A contactor's coil has one connection, A2, that the electrician may reach at either end of the unit. Design the conductor that joins both terminals and takes the coil's soldered lead. It carries about 0.08 A.

It lies on the bobbin's flat shelf. Measure from the unit's middle and up from the shelf.

- Pegs: 2.1 mm diameter, 2.3 mm high, at 16.5 mm each way.
- Return spring: 6.2 mm across, at the middle, its axis 1.7 mm to one side of the pegs' line. The shelf is free for 9.4 mm on the other.
- Housing wall: crosses from 18.5 to 20.1 mm and leaves 1.6 mm above the shelf.
- Terminals: M3 screws with 6.2 mm square washers. Each axis leans outward 35° and meets the clamping face at 31.5 mm, 5.5 mm up.
- Terminal pockets: 7 mm wide, ledges 4.9 mm apart.

Wires may be pulled with 50 N. Yearly need: 100,000.

One stamped brass strip makes both terminals and the link between them, so there is no joint to solder except the coil's lead. It is 1.5 mm thick and bent with an inside radius of 1.5 mm.

The straight line between the pegs would run through the return spring. The link therefore steps sideways and passes the spring as a bar 3 mm wide, with 1.6 mm between them. Its section of 4.5 mm² is ample for 0.08 A.

Each end stays flat on the shelf to 20.6 mm, to pass under the housing's wall. Then it rises at 65° and turns down into a 6.7 mm wide pad that leans 35°, square to the screw.

A 1.5 mm strip alone would give an M3 screw three pitches of thread. A drawn collar makes that 2.8 mm, or 5.6 pitches. The collar is 4.5 mm across and fits between the ledges. Holes of 2 mm grip the 2.1 mm pegs.

The model, in FreeCAD:

```python
"""Coil link. The shelf's top face is at z = 41.5, the unit's middle at x = 0 and the pegs' line at y = 0."""

import FreeCAD as App
import Part
from FreeCAD import Vector
from math import cos, radians, sin, tan

SHELF_Z = (39, 41.5)
POCKET_Y = 18.3
SMALL_T, TAG_W, TAG_X, PEG_X, PEG_D = 1.5, 6.7, 12.5, 16.5, 2
TAG_SEAT, TAG_TILT, TAG_RISE, TAG_PAD = (31.5, 47), 35, 65, (6.5, 5)  # the screws lean outward by TAG_TILT
LINK_Y = (21.3, 24.3)


def both_x(half):
    return [*half, *((-c[0], *c[1:]) for c in reversed(half))]


def formed(middle_line, t, r, width):
    """A bent strip of thickness t and inside radius r, centred on the XZ plane."""
    points = [Vector(x, -width / 2, z) for x, z in middle_line]
    ways = [(q - p).normalize() for p, q in zip(points, points[1:])]
    normals = [way.cross(Vector(0, 1, 0)) for way in ways]
    radius = r + t / 2
    sides = []
    for side in (t / 2, -t / 2):
        edges = []
        last = points[0] + normals[0] * side
        for i, corner in enumerate(points[1:-1]):
            half_turn = ways[i].getAngle(ways[i + 1]) / 2
            length = radius * tan(half_turn)
            inward = (ways[i + 1] - ways[i]).normalize()
            middle = corner + inward * (radius / cos(half_turn) - radius)
            p1 = corner - ways[i] * length + normals[i] * side
            p2 = middle + (normals[i] + normals[i + 1]).normalize() * side
            p3 = corner + ways[i + 1] * length + normals[i + 1] * side
            edges.append(Part.LineSegment(last, p1).toShape())
            edges.append(Part.Arc(p1, p2, p3).toShape())
            last = p3
        edges.append(Part.LineSegment(last, points[-1] + normals[-1] * side).toShape())
        sides.append(edges)
    start, end = (
        Part.LineSegment(p + n * (t / 2), p - n * (t / 2)).toShape()
        for p, n in ((points[0], normals[0]), (points[-1], normals[-1]))
    )
    section = Part.Face(Part.Wire([*sides[0], end, *reversed(sides[1]), start]))
    return section.extrude(Vector(0, width, 0))


def tag_line():
    """The middle line of a coil terminal: along the shelf, up, and down its leaning pad."""
    tilt, z = radians(TAG_TILT), SHELF_Z[1] + SMALL_T / 2
    x0, z0 = TAG_SEAT[0] - SMALL_T / 2 * sin(tilt), TAG_SEAT[1] - SMALL_T / 2 * cos(tilt)
    top, end = ((x0 + d * cos(tilt), z0 - d * sin(tilt)) for d in (-TAG_PAD[0], TAG_PAD[1]))
    return [(TAG_X, z), (top[0] - (top[1] - z) / tan(radians(TAG_RISE)), z), top, end]


TAG_PLACE = App.Placement(Vector(TAG_SEAT[0], 0, TAG_SEAT[1]), App.Rotation(Vector(0, 1, 0), TAG_TILT))
COLLAR_H = 1.3


def tapped_collar(strip, place):
    """An extruded M3 collar under a strip whose top face is at the place."""
    down = place.Rotation.multVec(Vector(0, 0, -1))
    collar = Part.makeCylinder((3 + SMALL_T) / 2, SMALL_T + COLLAR_H, place.Base, down)
    hole = Part.makeCylinder(3 / 2, SMALL_T + COLLAR_H, place.Base, down)
    return strip.fuse(collar).removeSplitter().cut(hole)


def make_coil_terminal():
    terminal = formed(tag_line(), SMALL_T, SMALL_T, TAG_W)
    terminal = tapped_collar(terminal, TAG_PLACE)
    return terminal.cut(Part.makeCylinder(PEG_D / 2, SMALL_T, Vector(PEG_X, 0, SHELF_Z[1])))


LINK = [(TAG_X + 3, LINK_Y[1] - POCKET_Y), (TAG_X + 6, TAG_W / 2), (TAG_X, 0), (TAG_X - 3, LINK_Y[0] - POCKET_Y)]

terminal = make_coil_terminal()
mirrored = terminal.mirror(Vector(0, 0, 0), Vector(1, 0, 0))
# the bar that joins both A2 terminals passes outside the return spring
corners = [Vector(x, y, SHELF_Z[1]) for x, y in both_x(LINK)]
bar = Part.Face(Part.makePolygon(corners + corners[:1])).extrude(Vector(0, 0, SMALL_T))

result = bar.fuse([terminal, mirrored]).removeSplitter()
Part.show(result)
```
